- Hollow motor shaft of a small robot joint: 3,000 rpm, 1 N m at most, about 33 N of thrust from the gear.
- Datum: z = 0 at the joint's output face, z to the rear.
- Inside it: a 12 mm cable tube that turns slowly.
- Gear's inner seal: 15 × 21 × 3 mm at z = 9 to 12. No grease may reach the bore.
- Wave generator: 16 mm bore with one flat 7.52 mm from the axis, z = 22 to 30; held by a 3 mm nut, M16 × 0.75, in front.
- Lip seal 17 × 23 × 3 at z = 32.
- Bearings 17 × 26 × 5 at z = 36 to 41 and 60 to 65.
- Magnet rotor: 19.5 mm bore, z = 42 to 55, bonded on.
- Brake hub: same bore and flat as the wave generator, z = 65 to 85, with two M2.5 set screws at z = 82.5. The shaft must end before z = 85.
- Hub and wave generator must come off for service.
- 3,000 a year.

Six parts sit on this shaft and a tube runs through it, so walls are thin and seats must be true. I turn it from tempered 42CrMo4 bar and grind the 17.01 mm journals and the 15 mm nose. Where the two seal lips run, the grinding is by plunge cut, to Ra 0.2 to 0.8 µm: the spiral that turning leaves would carry grease past them.

- The bore is 13 mm, 0.5 mm clear of the tube all round.
- Diameters step down from a 22 mm collar toward both ends, so each part slides on from its own side. The collar stops the rotor.
- A 15 mm nose runs forward to z = 8.5, through the inner seal, so grease can't enter the bore.
- The wave generator is clamped between its nut and the step at z = 30. One flat at each end, 7.5 mm from the axis, drives wave generator and hub without glue.
- The set screws bite in a groove 0.3 mm deep, so their burrs don't lock the hub on.

The wall under the flats is 1 mm. Even as a plain 15 / 13 mm tube it sees 1,000 × 7.5 / 2,166 = 3.5 MPa at 1 N m.

The model, in build123d:

```python
"""Small rotor shaft."""

from types import SimpleNamespace as Sizes
from build123d import *

GAP = 0.5  # between links that turn on each other
BOND = 0.06  # off the diameter of a glued seat
CENTRING = 0.02
JOURNAL_GRIP = 0.01
LEAD_IN = 0.5
EDGE_BREAK = 0.3
PILLAR_START = 60
PORT_SIDE, TUBE_SIDE, MOTOR_SIDE = 0, 120, 240  # the three groups of plugs between the pillars
PILOT_LEN = 2
RACE_PROUD = 3
BOARD_T = 1.6
READ_GAP = 0.5
SHIM_T = 0.8
WASHER_ROOM = 1
HUB_GROOVE = 0.3
HUB_CLEAR = 0.4
TUBE_FLAT = 0.5
TUBE_PROUD = 1
POST_W = 6
BOARD_PLAY = 0.1
BEARINGS = {6805: (25, 37, 7, 28.8), 6803: (17, 26, 5, 19.9), 6701: (12, 18, 4, 14)}  # bore, outside, width, and where the rings part
LARGE = Sizes(
    name="Large", nose=6, flange_t=8, socket_wall=4, rebate=13, radial_screw=(4, 12), radial_count=10,
    gear_d=98, gear_nose_d=82, roller_pcd=70, roller=3.5, race_bore=32, race_w=18, gear_flange_z=26, spline_z=34, gear_len=48,
    pitch_d=64, gear_pilot_d=67, cam_w=12, gear_pcd=90, gear_screw=(4, 40), gear_screws=12, out_pcd=54, out_screw=(6, 20),
    plate_t=6, carrier_flange_t=4, ledge_t=8, carrier_d=82, rear_wall_t=9, o_ring=73,
    stator_d=76, stator_bore=47, stack=25, end_turn=5, rotor_d=46, rotor_bore=28,
    bearing_name=6805, seal=(25, 32, 4), nose_seal=(22, 28, 4), hub_d=43, shaft_bore=20, collar_d=32, flat=11.4,
    fixed_bearing=True, cam_pitch=1, cam_nut_af=30, cam_nut_t=4, hub_screw=(3, 8),
    brake_d=66, brake_len=18, brake_pcd=56, brake_start=PILLAR_START, brake_screw=(3, 20), brake_sink=3.5, brake_flat=29, sleeve_d=30, sleeve_af=28, lead_slot=16,
    hub_t=8.5, web_t=3, ring_d=42, ring_bore=30, ring_t=2, head_t=2.5, tube_d=19, tube_bore=13.5, tube_bearing_name=6803, hub_bore=16, nut_af=19, nut_t=3,
    pillar_pcd=73, pillar_thread=3, pillar_len=32, pillar_af=5.5, pillar_stud=6,
    board_d=84, board_bore=22, port_flat=39, motor_flat=39, upper_len=28, bracket_screw=(3, 8), unit_len=180,
    plugs={"J1": (PORT_SIDE, 28, -12.5), "J2": (PORT_SIDE, 28, 8), "J3": (TUBE_SIDE, 28, -12.8), "J4": (TUBE_SIDE, 31, 3.5), "J5": (MOTOR_SIDE, 28.5, 0), "J6": (MOTOR_SIDE, 28.5, -17.5),
           "J7": (TUBE_SIDE, 28, 16.5), "J8": (MOTOR_SIDE, 28.5, -10.2)})
SMALL = Sizes(
    name="Small", nose=4, flange_t=5, socket_wall=3, rebate=8.5, radial_screw=(3, 8), radial_count=8,
    gear_d=70, gear_nose_d=57, roller_pcd=46, roller=2.8, race_bore=24, race_w=12, gear_flange_z=18, spline_z=22, gear_len=30,
    pitch_d=43, gear_pilot_d=48, cam_w=8, gear_pcd=63.5, gear_screw=(3, 25), gear_screws=8, out_pcd=34, out_screw=(3, 10),
    plate_t=4, carrier_flange_t=4, ledge_t=6, carrier_d=56, rear_wall_t=7, o_ring=53,
    stator_d=50, stator_bore=31, stack=13, end_turn=3.5, rotor_d=30, rotor_bore=19.5,
    bearing_name=6803, seal=(17, 23, 3), nose_seal=(15, 21, 3), hub_d=30, shaft_bore=13, collar_d=22, flat=7.5,
    fixed_bearing=False, cam_pitch=0.75, cam_nut_af=19, cam_nut_t=3, hub_screw=(2.5, 6),
    brake_d=43, brake_len=13, brake_pcd=36, brake_start=PILLAR_START, brake_screw=(2.5, 16), brake_sink=2.5, brake_flat=17.5, sleeve_d=20.5, sleeve_af=19, lead_slot=12,
    hub_t=7, web_t=2.5, ring_d=28, ring_bore=20, ring_t=1.5, head_t=1.5, tube_d=12, tube_bore=8.5, tube_bearing_name=6701, hub_bore=11, nut_af=14, nut_t=2.5,
    pillar_pcd=49, pillar_thread=2.5, pillar_len=24, pillar_af=4.5, pillar_stud=5,
    board_d=66, board_bore=14, port_flat=27, motor_flat=30, upper_len=22, bracket_screw=(2.5, 6), unit_len=124,
    plugs={"J1": (PORT_SIDE, 20, -8.5), "J2": (PORT_SIDE, 20, 7.5), "J3": (TUBE_SIDE, 24.5, -3), "J4": (TUBE_SIDE, 23, 10), "J5": (MOTOR_SIDE, 21, 0), "J6": (MOTOR_SIDE, 21, -12)})
LARGE.wiring = Sizes(bus="AWG14", plug="MR60", phase="AWG18", bundle=5.5, plug_h=20, lead_pitch=2.4, motor_way=45,
                     motor_len=100, brake_len=67, tube_tails=(28, 35), port_tails=(42, 30))
SMALL.wiring = Sizes(bus="AWG16", plug="MR30", phase="AWG22", bundle=4.8, plug_h=10, lead_pitch=1.7, motor_way=33,
                     motor_len=74, brake_len=52, tube_tails=(17, 28), port_tails=(32, 27))
HEAVY = Sizes(**vars(LARGE) | dict(
    name="Shoulder", gear_d=122, gear_nose_d=102, roller_pcd=88, roller=4.5, race_bore=48, race_w=20, gear_flange_z=30, spline_z=40, gear_len=57,
    pitch_d=81, gear_pilot_d=90, cam_w=15, gear_pcd=112, gear_screw=(5, 45), out_pcd=70, o_ring=96, brake_d=76, brake_pcd=62, brake_start=40, unit_len=189))
for _d in (LARGE, HEAVY, SMALL):
    _d.bearing, _d.tube_bearing = BEARINGS[_d.bearing_name], BEARINGS[_d.tube_bearing_name]
    _d.port_z = _d.nose - GAP
    _d.rim_z = _d.port_z - GAP
    _d.radial_z = (_d.rim_z - _d.flange_t) / 2
    _d.race_d = _d.roller_pcd - 2
    _d.cup_z = _d.race_w - RACE_PROUD
    _d.cam_z = _d.gear_len - _d.cam_w
    _d.cam_thread_z, _d.cam_thread_end = _d.cam_z - _d.cam_nut_t - 1, _d.cam_z + _d.cam_pitch
    _d.carrier_z = _d.gear_len + _d.plate_t
    _d.ledge_z = _d.carrier_z + _d.carrier_flange_t
    _d.seal_z = _d.gear_len + PILOT_LEN
    _d.front_floor_z = _d.seal_z + _d.seal[2] + 1
    _d.front_bearing_z = _d.front_floor_z + WASHER_ROOM * _d.fixed_bearing
    _d.stack_z = _d.front_bearing_z + _d.bearing[2] + 1
    _d.rear_bearing_z = _d.stack_z + _d.stack + _d.bearing[2]
    _d.hub_z = _d.rear_bearing_z + _d.bearing[2]
    _d.washer_z = _d.front_floor_z if _d.fixed_bearing else _d.hub_z
    _d.brake_z = _d.rear_bearing_z + _d.rear_wall_t
    _d.board_z = _d.brake_z + _d.pillar_len
    _d.board_top = _d.board_z + BOARD_T
    _d.motor_ring_z = _d.board_z - _d.head_t - READ_GAP - _d.ring_t
    _d.output_ring_z = _d.board_top + _d.head_t + READ_GAP
    _d.tube_bearing_z = _d.motor_ring_z + _d.ring_t - _d.tube_bearing[2]
    _d.hub_screw_z = _d.motor_ring_z - _d.hub_t + _d.hub_screw[0] - GAP
    _d.shim_z = _d.output_ring_z - SHIM_T
    _d.nut_z = _d.output_ring_z + _d.ring_t + _d.web_t
    _d.tube_end = _d.nut_z + _d.nut_t + TUBE_PROUD
    _d.bracket_z = _d.board_top + _d.upper_len
    _d.post_r = _d.port_flat - POST_W / 2
    _d.pillar_hole = _d.pillar_thread + 2 * BOARD_PLAY
    _d.track_r = (_d.ring_d + _d.ring_bore) / 4
    _d.shaft_end_d = _d.bearing[0] - 1
    _d.tube_seat_d = _d.tube_d - 1
    _d.hub_flat = _d.hub_bore / 2 - TUBE_FLAT


def bevel(size):
    return chamfer, size


LEAD, BREAK = bevel(LEAD_IN), bevel(EDGE_BREAK)


def half_section(corners, frame=Location()):
    """Half a section about the frame's z axis, through corners (r, z) or (r, z, bevel or radius)."""
    with BuildSketch() as sketch:
        with BuildLine():
            Polyline(*[corner[:2] for corner in corners], close=True)
        make_face()
        for r, z, (finish, size) in (corner for corner in corners if len(corner) == 3):
            finish(sketch.vertices().sort_by_distance((r, z, 0))[0], size)
    return frame * Plane.XZ.location * sketch.sketch


def ring_section(bore, outside, z0, z1):
    return half_section([(bore / 2, z0), (outside / 2, z0), (outside / 2, z1), (bore / 2, z1)])


def cut_flat(x, start, end):
    with Locations((x, 0, start)):
        Box(2, 2 * x, end - start, align=(Align.MIN, Align.CENTER, Align.MIN), mode=Mode.SUBTRACT)


def shaft_flats(d):
    """From where to where the flats for the wave generator and the brake hub run."""
    return (d.cam_thread_z, d.gear_len), (d.hub_z - EDGE_BREAK, d.tube_bearing_z - HUB_CLEAR)


def hub_groove_r(d):
    return d.shaft_end_d / 2 - HUB_GROOVE


def rotor_shaft_section(d, stock=0):
    """A nut clamps the wave generator on its shoulder. The nose runs on through the gear's cup into the inner seal, so that no grease reaches the bore."""
    (cam, cam_end), (hub_start, rear) = shaft_flats(d)
    bore, seat, stop, front = d.shaft_bore / 2, (d.rotor_bore - BOND) / 2, d.stack_z + d.stack, d.cup_z - GAP
    nose, run_out = d.nose_seal[0] / 2 + stock / 4, d.cam_thread_end
    end, journal = (size / 2 + stock for size in (d.shaft_end_d - CENTRING, d.bearing[0] + JOURNAL_GRIP))
    return half_section([(bore, front, BREAK), (nose, front, LEAD), (nose, cam), (end - stock, cam, bevel(0.2)), (end - stock, run_out), (end, run_out + GAP),
                         (end, cam_end), (journal, cam_end, bevel(0.2)), (journal, d.stack_z - 1),
                         (seat, d.stack_z - 1, BREAK), (seat, stop), (d.collar_d / 2, stop), (d.collar_d / 2, stop + 2), (seat, stop + 2), (seat, d.rear_bearing_z),
                         (journal, d.rear_bearing_z), (journal, hub_start, BREAK), (end, hub_start), (end, rear, BREAK), (bore, rear, BREAK)])


d = SMALL

with BuildPart() as shaft:
    revolve(rotor_shaft_section(d), Axis.Z)
    for start, end in shaft_flats(d):
        cut_flat(d.flat, start, end)
    half = d.hub_screw[0] / 2
    revolve(ring_section(2 * hub_groove_r(d), d.collar_d, d.hub_screw_z - half, d.hub_screw_z + half), Axis.Z, mode=Mode.SUBTRACT)

result = shaft.part
```
